This vessel holds light-sensitive solution up to a mark; a 5.4 g stopper closes it.

Heights are from the large end of the stopper's taper, up positive.
- Stopper: 1:10 on diameter, 13.4 mm at 0, 12.0 mm at −14; rounded tip ends at −15.5. The cone runs up to +1.1, then flares to 14.6 mm at +2.6. Only the tapers may seat, even 1 mm deeper.
- Volume: 100 ±0.08 mL at 20 °C.
- Mark: all round, at most 0.6 mm wide, at least 40 mm below the top and 10 mm above the body; bore there at most 12.3 mm.
- Bench: at −175 or higher. Must not tip on a 15° slope.
- Width: 70 mm pocket. Mass: 74 g at most.
- Turned over by the neck when full: 128 N·mm.
- Blocks blue and ultraviolet light; level stays visible.
- Solvents, dilute acid, steam at 121 °C.
- 20,000 a year.

No blown bulb repeats to 0.08 mL, so the neck is made to absorb the scatter. The bulb is mould-blown in borosilicate glass and fused to drawn tube with a 12 mm bore, which stays under 12.3 mm with 2% scatter. Each flask's ring is cut where its own weighed water stands, nominally 64 mm below the rim. It is 0.4 mm wide and 0.1 mm deep, cut through a red stain that blocks blue light but shows the level.

The bulb is 60 mm across and widest near the bottom, with a 1.5 mm wall. It stands on a 40 mm ring round a domed recess, which keeps it steady on the slope. The shoulder leans 39° at most, so it drains when inverted.

The socket is ground to the stopper's taper. Below it the bore opens to 12.7 mm for the grinding cone to run out. The mouth is rounded 1 mm and ends 1 mm above the taper's large end, clear of the stopper's flare. A 20.8 mm bead keeps the neck from slipping through the hand.

The part in CadQuery (millimetres):

```python
"""Flask, upright, with z = 0 on the bench; the large end of the stopper's taper is at JOINT_TOP, z = 155.5."""

from math import atan2, cos, pi, radians, sin, tan
import cadquery as cq

BULB_D = 60
WALL = 1.5  # thickens through the shoulder into the neck
HEEL_R = 5
BELLY_R, BELLY_ANGLE = 18.5, 51
HIP_R, HIP_ANGLE = 38, 17.5
FLANK_R, FLANK_ANGLE = 82, 39
RECESS_ANGLE = 12.5  # slope at the edge of the domed base recess
HEIGHT = 156.5
NECK_D, NECK_TOP = 16.6, 124
BORE_D = 12  # with 2% of scatter it stays under the 12.3 that ASTM E288 allows
SWELL_D, SWELL_Z = 17.2, 137.5
WAIST_D, WAIST_Z = 16.5, 140.5
SOCKET_D = 17.6
BEAD_D, BEAD_R, BEAD_ANGLE = 20.8, 1.8, 45
MOUTH_R = 1
COVE_R, BLEND_R, SWEEP_R = 2.5, 8, 200
JOINT_D, JOINT_LENGTH, TAPER = 13.4, 14, 0.1
JOINT_TOP = HEIGHT - MOUTH_R
JOINT_BOTTOM = JOINT_TOP - JOINT_LENGTH
RUNOUT_D = 12.7  # room in the swell, where the grinding cone runs out
CAPACITY = 100_000  # mm3 at 20 C
MENISCUS = 130  # mm3 of water above the lowest point of the meniscus in this bore
RING_WIDTH, RING_DEPTH = 0.4, 0.1


def taper_r(z):
    """Radius of the joint at z above its large end."""
    return (JOINT_D + TAPER * z) / 2


def arc(start, heading, radius, angle):
    """Start, middle and end of an arc that leaves start along heading and turns by angle (radians)."""
    def along(part):
        chord = 2 * radius * sin(abs(angle) * part / 2)
        way = heading + angle * part / 2
        return (start[0] + chord * cos(way), start[1] + chord * sin(way))

    return start, along(0.5), along(1)


def bulb_line(inset, neck_r):
    """The bulb's skin, or its inside at inset, from the axis round to the straight neck."""
    belly, recess = radians(BELLY_ANGLE), radians(RECESS_ANGLE)
    foot_r = BULB_D / 2 - BELLY_R * (1 - cos(belly)) - HEEL_R * cos(belly)
    arcs = [
        (foot_r / sin(recess) - HEEL_R + inset, -RECESS_ANGLE),
        (HEEL_R - inset, RECESS_ANGLE + 90 - BELLY_ANGLE),
        (BELLY_R - inset, BELLY_ANGLE),
        (HIP_R - inset, HIP_ANGLE),
        (FLANK_R - inset, FLANK_ANGLE - HIP_ANGLE),
    ]
    point, heading = (0, foot_r * tan(recess / 2) + inset), 0
    line = []
    for radius, angle in arcs:
        line.append(arc(point, heading, radius, radians(angle)))
        point, heading = line[-1][-1], heading + radians(angle)
    shoulder_r = (point[0] - neck_r) / (1 - cos(radians(FLANK_ANGLE)))
    line.append(arc(point, heading, shoulder_r, -radians(FLANK_ANGLE)))
    return line


def half_section(bulb, corners, end):
    """From a bulb line through corners (r, z, rounding) to end."""
    line = list(bulb)
    point = bulb[-1][-1]
    points = [point] + [(r, z) for r, z, _ in corners] + [end]
    for (r, z, rounding), before, after in zip(corners, points, points[2:]):
        if rounding:
            heading = atan2(z - before[1], r - before[0])
            turn = atan2(after[1] - z, after[0] - r) - heading
            trim = rounding * tan(abs(turn) / 2)
            tangent = (r - trim * cos(heading), z - trim * sin(heading))
            line += [(point, tangent), arc(tangent, heading, rounding, turn)]
        else:
            line.append((point, (r, z)))
        point = line[-1][-1]
    return line + [(point, end)]


def draw(line):
    """The line's straights (start, end) and arcs (start, middle, end) as an open sketch."""
    sketch = cq.Workplane("XZ").moveTo(*line[0][0])
    for _, *middle, end in line:
        sketch = sketch.threePointArc(*middle, end) if middle else sketch.lineTo(*end)
    return sketch


def flask_outside():
    slope = radians(BEAD_ANGLE)
    bead_corner = BEAD_D / 2 - BEAD_R + BEAD_R / tan(slope / 2)
    return half_section(bulb_line(0, NECK_D / 2), [
        (NECK_D / 2, NECK_TOP, SWEEP_R),
        (SWELL_D / 2, SWELL_Z, BLEND_R),
        (WAIST_D / 2, WAIST_Z, BLEND_R),
        (SOCKET_D / 2, HEIGHT - (bead_corner - SOCKET_D / 2) * tan(slope), COVE_R),
        (bead_corner, HEIGHT, BEAD_R),
    ], (NECK_D / 2, HEIGHT))


def flask_room():
    """The inside, up to the rim."""
    return half_section(bulb_line(WALL, BORE_D / 2), [
        (BORE_D / 2, NECK_TOP, SWEEP_R),
        (RUNOUT_D / 2, SWELL_Z, BLEND_R),
        (taper_r(-JOINT_LENGTH), JOINT_BOTTOM, 0),
        (taper_r(MOUTH_R), HEIGHT, MOUTH_R),
    ], (NECK_D / 2, HEIGHT))


def ring_z():
    """Height at which the meniscus stands when a flask of nominal sizes holds its capacity."""
    water = (
        draw(bulb_line(WALL, BORE_D / 2))
        .lineTo(BORE_D / 2, NECK_TOP)
        .lineTo(0, NECK_TOP)
        .close()
        .revolve(360, (0, 0, 0), (0, 1, 0))
    )
    excess = water.val().Volume() + MENISCUS - CAPACITY
    return round(NECK_TOP - excess / (pi * BORE_D**2 / 4), 1)


# up the outside, over the rim and back down the inside
wall = flask_outside() + [part[::-1] for part in reversed(flask_room())]
flask = draw(wall).close().revolve(360, (0, 0, 0), (0, 1, 0))

# ring mark, cut all round; its upper edge lies at the level of the meniscus
level = ring_z()
ring = (
    cq.Workplane("XZ")
    .moveTo(NECK_D / 2, level - RING_WIDTH)
    .threePointArc((NECK_D / 2 - RING_DEPTH, level - RING_WIDTH / 2), (NECK_D / 2, level))
    .lineTo(NECK_D / 2 + 1, level)
    .lineTo(NECK_D / 2 + 1, level - RING_WIDTH)
    .close()
    .revolve(360, (0, 0, 0), (0, 1, 0))
)

result = flask.cut(ring)
```
